Two of these halves surround the upper-arm joint of a prosthetic arm and wedge its two flanges together, so that the joint turns by hand but holds its place. Taking the joint's mid-plane as datum, each hard-anodised flange has a 51 mm rim reaching 1.8 mm from it, then a 20° cone falling to a 45.6 mm neck at 2.8 mm. The socket starts 4.9 mm above the datum and the elbow 4.8 mm below. M3 × 16 screws, each with a stack of disc springs 6 mm across and 4.1 mm high as set, pull with 150 N. The cones wear slowly and the setting must last. Ten halves are needed a year.

Brass slides well on hard-anodised aluminium, and being the softer of the two it takes the wear. I turn a full ring, 64 mm outside and 9 mm high, which leaves 0.3 mm or more to the parts above and below. Its inside vee has the flanges' 20° slope and is 51.8 mm across at the root, so it bears on the cones and clears the rims by 0.4 mm.

The ring is then milled down to a half that stops 0.6 mm short of the centre. Two halves leave a 1.2 mm slit, which gives room to tighten as the cones wear. The necks end that sooner than the slit: the 46 mm lips clear them by 0.2 mm, so each half can follow 0.2 mm inward, which takes up 0.2 × tan 20° = 0.07 mm of wear along the axis on each cone. Once the lips touch the necks, the halves must be renewed. Each half has a plain hole at one end and an M3 thread at the other, both 29 mm from the middle, so one part serves both sides. The plain end is counterbored to 6.35 mm to guide the springs. Pressure on each cone is low: 1.38 kN over about 405 mm², or 3.4 MPa.

The part in CadQuery (millimetres):

```python
"""Friction band."""

import math
import cadquery as cq

PITCHES = {1.6: 0.35, 2: 0.4, 2.5: 0.45, 3: 0.5, 4: 0.7, 10: 0.75}
CLEARANCES = {2: 2.4, 2.5: 2.9, 3: 3.4, 4: 4.5}


def tapped(plane, at, m, length):
    """A blind thread of that length, drilled three pitches deeper."""
    drilled = plane.moveTo(*at).circle((m - PITCHES[m]) / 2).extrude(length + 3 * PITCHES[m])
    return drilled.union(plane.moveTo(*at).circle(m / 2).extrude(length))


BAND_D = 64
BAND_HIGH = 9
BAND_EDGE = 0.4
BAND_SLIT = 1.2
FLANGE_D = 51
FLANGE_RIM = 1.8
FLANK = 20
VEE_D = 51.8
LIP_D = 46
flank = lambda d: FLANGE_RIM + (FLANGE_D - d) / 2 * math.tan(math.radians(FLANK))  # from the joint's mid-plane (z = 0) to the cone at that diameter
BAND_SCREW_Y, BAND_SEAT, BAND_COUNTERBORE = 29, 6, 6.35
BAND = [
    (LIP_D / 2, -BAND_HIGH / 2),
    (BAND_D / 2, -BAND_HIGH / 2),
    (BAND_D / 2, BAND_HIGH / 2),
    (LIP_D / 2, BAND_HIGH / 2),
    (LIP_D / 2, flank(LIP_D)),
    (VEE_D / 2, flank(VEE_D)),
    (VEE_D / 2, -flank(VEE_D)),
    (LIP_D / 2, -flank(LIP_D)),
]

slit = cq.Workplane("YZ", origin=(BAND_SLIT / 2, 0, 0))
seat = cq.Workplane("YZ", origin=(BAND_SEAT, 0, 0))

result = (
    cq.Workplane("XZ")
    .polyline(BAND)
    .close()
    .revolve(360, (0, 0, 0), (0, 1, 0))
    .edges("%CIRCLE")
    .edges(cq.selectors.RadiusNthSelector(-1))
    .chamfer(BAND_EDGE)
    .cut(slit.rect(2 * BAND_D, 2 * BAND_HIGH).extrude(-BAND_D))
    .cut(seat.moveTo(BAND_SCREW_Y, 0).circle(BAND_COUNTERBORE / 2).extrude(BAND_D / 2 - BAND_SEAT))
    .cut(slit.moveTo(BAND_SCREW_Y, 0).circle(CLEARANCES[3] / 2).extrude(BAND_SEAT - BAND_SLIT / 2))
    .cut(tapped(slit, (-BAND_SCREW_Y, 0), 3, 6.6))
)
```
